Joins motor, housing tube and mounting block in a closed 60 mm square screwdriver module. Datum: the face against the block, z rearward.

- Block, ahead of z = 0: a 38 mm bore 4.8 mm deep. On its floor stand four screw heads, 4.5 mm across and 2.5 high, on a 27 mm circle. Four M4 screws arrive at (±21.5, ±12) and reach 6 mm in; a 3 mm dowel, 8 long, sits half in each piece at (0, -23).
- Motor, seated at z = 16: 40 mm square flange, 30 h7 pilot 2.5 high, two M4 screws on a 46 mm circle at 135° and 315°, reaching 7 mm in.
- Tube, its end at z = 10: 60 mm outside, 55 inside, with square corner bosses 43.6 mm apart and M3 threads on a 50 mm square.
- A 19 mm Oldham coupling turns on the axis. As plate and block close, its tongue enters its disc over the last 3 mm.
- Torque 0.95 N m; about 15 W of motor heat leaves through the seat.
- Earth comes from the motor's frame through the seat; the screws carry it on to tube and block.
- 1,500 a year.

Motor and block must share one axis, and the heat needs a solid metal path. So this is one piece of 6061-T6, milled from plate, with the motor's bore and the block's pilot cut in the same set-up. It is anodised black, but the motor's seat stays bare for thermal paste and earth. The floors of the M3 counterbores and the M4 threads stay bare too, so that the screws bond tube and block.

The pilot is 4.5 mm high with 0.03 mm play in the block. Its 33 mm bore clears the screw heads, which reach 31.5 mm, by 0.75 mm a side.

On the other face a 43.2 × 54.6 mm spigot rises 6 mm between the tube's corner bosses and carries the motor. The M3 screws to the tube enter from the front, in counterbores 3.5 mm deep, so that the block can lie flat over their 3 mm heads.

The block's M4 threads are 7.1 mm deep and the drill stops 0.9 mm short of the plate's rear face, so these holes stay closed. The dowel is tight here, in a 2.98 mm hole.

The model, in FreeCAD:

```python
"""Front plate."""

import math
import FreeCAD as App
import Part
from FreeCAD import Vector

WIDTH, CORNER_R = 60, 2
PLATE_H = 10
EDGE, LEAD_IN = 0.3, 0.5
PILOT_PLAY = 0.03
DRILL_POINT = 140
THREADS = {2.5: (0.45, 2.05, 2.9), 3: (0.5, 2.5, 3.4), 4: (0.7, 3.3, 4.5)}
PAST_THREAD = 3  # pitches of drilled hole under a blind thread
REAM_STOCK, PAST_REAM = 0.2, 1
WALL = 2.5
PORT_SQUARE = 50
PORT_BOSS = 8.2
SPIGOT_PLAY = 0.4
SPIGOT_R = 2
SPIGOT_X, SPIGOT_Y = WIDTH - 2 * PORT_BOSS - SPIGOT_PLAY, WIDTH - 2 * WALL - SPIGOT_PLAY
POCKET_D = 38
BLOCK_SCREW_X = 43
BLOCK_SCREW_Y = 24
DOWEL_AT = (0, -23)
DOWEL_L = 8
DOWEL_SEAT = 2.98
PLATE_CBORE_D, PLATE_CBORE_DEPTH, PLATE_THREAD = 6, 3.5, 7.1
PLATE_PAST_THREAD = 2  # the block screws' holes take a bottoming tap, and keep a floor beside the motor's seat
PILOT_H, PILOT_BORE = 4.5, 33  # enters the block 1.5 before the coupling's tongue reaches its disc, and clears the screw heads in the block's bore
MOTOR_SEAT_H, MOTOR_THREAD = 6, 8.2
MOTOR_BOLT_CIRCLE = 46
MOTOR_PILOT_D = 30


def point_length(d, angle=DRILL_POINT):
    return d / 2 / math.tan(math.radians(angle / 2))


def grid(x, y):
    return [(sx * x / 2, sy * y / 2) for sx, sy in ((1, 1), (-1, 1), (-1, -1), (1, -1))]


def on_circle(d, *angles):
    return [(d / 2 * math.cos(math.radians(a)), d / 2 * math.sin(math.radians(a))) for a in angles]


PORTS = grid(PORT_SQUARE, PORT_SQUARE)
BLOCK_SCREWS = grid(BLOCK_SCREW_X, BLOCK_SCREW_Y)
MOTOR_SCREWS = on_circle(MOTOR_BOLT_CIRCLE, 135, 315)


def half_section(points):
    """The face of a turned shape, from its (radius, z) corners."""
    corners = [Vector(r, 0, z) for r, z in points]
    return Part.Face(Part.makePolygon(corners + corners[:1]))


def stepped(d, depth, pilot_d, pilot_depth):
    """A tapped or reamed blind hole, with its lead-in and the drilled hole that goes on under it."""
    section = half_section([(0, 0), (d / 2 + EDGE, 0), (d / 2, -EDGE), (d / 2, -depth), (pilot_d / 2, -depth), (pilot_d / 2, -pilot_depth),
                            (0, -pilot_depth - point_length(pilot_d))])
    return section.revolve(Vector(0, 0, 0), Vector(0, 0, 1), 360)


def tap_drill_depth(d, depth, past=PAST_THREAD):
    return depth + past * THREADS[d][0]


def tapped(d, depth, past=PAST_THREAD):
    return stepped(d, depth, THREADS[d][1], tap_drill_depth(d, depth, past))


def reamed(d, depth):
    return stepped(d, depth, round(d - REAM_STOCK, 1), depth + PAST_REAM)


def from_rear(hole, places, z):
    return [hole.translated(Vector(x, y, z)) for x, y in places]


def from_front(hole, places, z):
    flipped = hole.rotated(Vector(0, 0, 0), Vector(1, 0, 0), 180)
    return [flipped.translated(Vector(x, y, z)) for x, y in places]


def rounded_block(x, y, h, r, z):
    """A centred block with rounded upright edges, standing on z."""
    block = Part.makeBox(x, y, h, Vector(-x / 2, -y / 2, z))
    return block.makeFillet(r, [e for e in block.Edges if abs(e.CenterOfMass.z - z - h / 2) < 0.01])


def outline_at(part, z):
    return [e for e in part.Edges if abs(e.CenterOfMass.z - z) < 0.01]


def circle_at(part, d, z):
    return [e for e in part.Edges if isinstance(e.Curve, Part.Circle)
            and abs(2 * e.Curve.Radius - d) < 0.01 and (e.Curve.Center - Vector(0, 0, z)).Length < 0.01]


rear = PLATE_H + MOTOR_SEAT_H
block_thread, motor_thread, dowel_seat = tapped(4, PLATE_THREAD, PLATE_PAST_THREAD), tapped(4, MOTOR_THREAD), reamed(DOWEL_SEAT, DOWEL_L / 2)

plate = rounded_block(WIDTH, WIDTH, PLATE_H, CORNER_R, 0)
plate = plate.makeChamfer(EDGE, outline_at(plate, 0))

# carries the motor and enters the body
spigot = rounded_block(SPIGOT_X, SPIGOT_Y, MOTOR_SEAT_H, SPIGOT_R, PLATE_H)
spigot = spigot.makeChamfer(LEAD_IN, outline_at(spigot, rear))

# centres the block
pilot = Part.makeCylinder((POCKET_D - PILOT_PLAY) / 2, PILOT_H, Vector(0, 0, -PILOT_H))
pilot = pilot.makeChamfer(LEAD_IN, outline_at(pilot, -PILOT_H))

plate = plate.fuse([spigot, pilot]).removeSplitter()
plate = plate.cut(Part.makeCylinder(PILOT_BORE / 2, PILOT_H, Vector(0, 0, -PILOT_H)))
plate = plate.cut(Part.makeCylinder(MOTOR_PILOT_D / 2, PILOT_H + rear, Vector(0, 0, -PILOT_H)))  # H7 for the 40 mm servo flange's pilot
plate = plate.makeChamfer(EDGE, circle_at(plate, MOTOR_PILOT_D, rear) + circle_at(plate, PILOT_BORE, -PILOT_H))

port_screw = Part.makeCylinder(THREADS[3][2] / 2, rear, Vector(0, 0, -rear))
port_screw = port_screw.fuse(Part.makeCylinder(PLATE_CBORE_D / 2, PLATE_CBORE_DEPTH, Vector(0, 0, -PLATE_CBORE_DEPTH))).removeSplitter()

holes = from_front(port_screw, PORTS, 0)
holes += from_rear(motor_thread, MOTOR_SCREWS, rear)
holes += from_front(block_thread, BLOCK_SCREWS, 0)
holes += from_front(dowel_seat, [DOWEL_AT], 0)

result = plate.cut(holes).removeSplitter()
Part.show(result)
```
